We need a reinforcement behind each end of a server bezel's perforated steel face, 200,000 a year. It ties the face to the two shoulders beside it and gives the latch springs a seat.

Take x outward from the seam with the end cap, y from the centre line, z forward from the seating plane, in mm.

The face's underside is at z = 12.5 and ends at x = -19.8, apart from a tab 14 wide that runs on to x = -17.3. Shoulders fall at 25° on both sides from y = ±9. Keep air open behind face windows at x = -76.8 to -61.3, -56.5 to -51.5, -46.7 to -36.2 and -31.4 to -26.4, up to 14 high.

Decorative strips, 2.7 to 4 wide, need a floor in the shoulder slots from x = -70.5 to -0.3. The cap's pad rises between the shoulders beyond x = -19.5. From there outward the cap's tongues lie under the shoulders, leave 1.3 between for this part, and bear on it from behind when the cap is pulled.

Two springs, 5.2 outside, press on a plane at x = -16.2, at y = ±4.2, z = 5.3, with 11.6 N together. Their 3.4 rods slide through it by 5.5, until the latch's button, which carries them, stops against it at y = 0.

The part has to follow the face and both shoulders closely and be joined to them, so it is steel sheet too: 1.2 mm S355, bent in a progressive die and laser welded from behind.

The flat back covers the last 50 mm of the face. A wing under each shoulder runs on to x = -0.3 and forms the floor for the strips. Beyond the face's end the wings stand apart, leaving room for the cap's pad.

Two openings 13.6 mm high sit behind the face windows, with a 3.6 mm rib between them. At the tallest window they trim about 0.2 mm from each edge.

A 15.8 mm wide flange bends down to z = 1.5 and seats both springs. Its 3.7 mm holes guide the 3.4 mm rods, so the seat doubles as the latch's rear bearing. The 4.7 mm of steel between the holes stops the button. The part is symmetrical about its centre line, so one shape fits either end of the bezel.

The model, in CadQuery:

```python
"""Backer. A flat back under the lattice, a wing under each shoulder, and a flange that seats the springs and guides the button."""

from math import cos, radians, sin, tan
import cadquery as cq

EAR_GAP, END_PLAY = 436, 0.8
SHEET, BEND_R = 1.2, 1.8
SEAM_GAP, WALL_Y = 0.3, 20.8
FACE_Z = 13.7
EAVE_Z = 8.2
SLOPE = 25
SLOT_X, SLOT_R = 31, 0.6  # the shoulder slots start here, measured from the bezel's middle
LATTICE_Y, LATTICE_FLARE = 7.5, 1.9
WEB, WINDOW_R = 4.8, 1
FACE_WINDOW_X, FACE_WINDOWS = 36, (25, 5, 20.5, 5, 15.5, 5, 10.5, 5)
CAP_L = 29.5
CAP_W = 42
CAP_H = 15
TONGUE_L = 19.5
BUMPER_R = 1.2
PLAY = 0.3
TRIM_X = 117
WING_Y, BACKER_RIB, BACKER_WINDOW_W = (16.6, 18.2), 3.6, 13.6
FLANGE_X, FLANGE_W, FLANGE_Z, FLANGE_R, ROD_HOLE = -16.2, 15.8, 1.5, 0.5, 3.7
SPRING_Y, SPRING_Z = 4.2, 5.3
SEAM_X = (EAR_GAP - END_PLAY - BUMPER_R) / 2 - CAP_L
RIDGE_Y = WALL_Y - (FACE_Z - EAVE_Z) / tan(radians(SLOPE))
SHOULDER = cq.Plane((0, RIDGE_Y, FACE_Z), (1, 0, 0), (0, sin(radians(SLOPE)), cos(radians(SLOPE))))
TRIM_BED = cq.Plane(SHOULDER.toWorldCoords((0, 0, -SHEET)), SHOULDER.xDir, SHOULDER.zDir)
LATTICE_END = SEAM_X - TONGUE_L - SEAM_GAP
SIDES = (1, -1)


def lean(height, angle):
    return height * tan(radians(angle))


def lattice_y(x):
    """Half the width of the lattice; the caps' pads carry this line on."""
    return LATTICE_Y + lean(x - SLOT_X, LATTICE_FLARE)


def down_slope(y, plane=SHOULDER):
    """How far down the sloping plane y lies."""
    return (y - plane.origin.y) / cos(radians(SLOPE))


def spans(start, lengths):
    """Where each window of a row begins and ends, with one web between them."""
    for length in lengths:
        yield start, start + length
        start += length + WEB


def backer_windows():
    """Where a backer's openings begin and end: one behind the face window in which it starts, and one behind the last three."""
    first, second, _, last = list(spans(FACE_WINDOW_X - SEAM_X, FACE_WINDOWS))[-4:]
    inset = (WEB - BACKER_RIB) / 2
    return [(a - inset, b + inset) for a, b in (first, (second[0], last[1]))]


def backer_wing():
    """On the slope: the wing's outer edge, then its inner edge where it passes the cap's pad."""
    outer = zip((TRIM_X - SEAM_X, -SEAM_GAP), WING_Y)
    inner = ((x, lattice_y(SEAM_X + x) + 2 * PLAY) for x in (-SEAM_GAP, LATTICE_END - SEAM_X))
    return [(x, down_slope(y, TRIM_BED)) for x, y in (*outer, *inner)]


top, middle, bottom = FACE_Z - SHEET, FACE_Z - 1.5 * SHEET, FACE_Z - 2 * SHEET
top_ridge, bottom_ridge = RIDGE_Y - lean(SHEET, SLOPE / 2), RIDGE_Y - lean(2 * SHEET, SLOPE / 2)
start, root = TRIM_X - SEAM_X, LATTICE_END - SEAM_X

# half of the bent sheet, trimmed square to the slope
sheet = (
    cq.Workplane("YZ")
    .polyline([
        (0, top),
        (top_ridge, top),
        (WALL_Y, top - lean(WALL_Y - top_ridge, SLOPE)),
        (WALL_Y, bottom - lean(WALL_Y - bottom_ridge, SLOPE)),
        (bottom_ridge, bottom),
        (0, bottom),
    ])
    .close()
    .extrude(-SEAM_X)
    .edges(cq.selectors.NearestToPointSelector((-SEAM_X / 2, top_ridge, top)))
    .fillet(BEND_R + SHEET)
    .edges(cq.selectors.NearestToPointSelector((-SEAM_X / 2, bottom_ridge, bottom)))
    .fillet(BEND_R)
)
trim = (
    cq.Workplane(TRIM_BED)
    .workplane(offset=-CAP_H)
    .polyline([(start, -CAP_W), *backer_wing(), (root, -CAP_W)][::-1])
    .close()
    .extrude(2 * CAP_H)
    .edges(cq.selectors.ParallelDirSelector(TRIM_BED.zDir))
    .fillet(SLOT_R)
)
backer = sheet.intersect(trim).mirror("XZ", union=True)

for x0, x1 in backer_windows():
    window = (
        cq.Workplane("XY", origin=(x0, 0, middle))
        .box(x1 - x0, BACKER_WINDOW_W, 2 * SHEET, centered=(False, True, True))
        .edges("|Z")
        .fillet(WINDOW_R)
    )
    backer = backer.cut(window)

# the flange, bent down from the end of the flat back
flange = (
    cq.Workplane("XZ", origin=(0, FLANGE_W / 2, 0))
    .polyline([
        (root, top),
        (FLANGE_X, top),
        (FLANGE_X, FLANGE_Z),
        (FLANGE_X - SHEET, FLANGE_Z),
        (FLANGE_X - SHEET, bottom),
        (root, bottom),
    ])
    .close()
    .extrude(FLANGE_W)
    .edges(cq.selectors.NearestToPointSelector((FLANGE_X, 0, top)))
    .fillet(BEND_R + SHEET)
    .edges(cq.selectors.NearestToPointSelector((FLANGE_X - SHEET, 0, bottom)))
    .fillet(BEND_R)
)
backer = backer.union(flange)
roots = [
    backer.edges(cq.selectors.NearestToPointSelector((root, side * FLANGE_W / 2, middle))).val()
    for side in SIDES
]
backer = backer.newObject([*roots, *backer.edges("|X and <Z").vals()]).fillet(FLANGE_R)

rod_holes = (
    cq.Workplane("YZ", origin=(FLANGE_X, 0, 0))
    .pushPoints([(side * SPRING_Y, SPRING_Z) for side in SIDES])
    .circle(ROD_HOLE / 2)
    .extrude(-SHEET)
)
result = backer.cut(rod_holes)
```
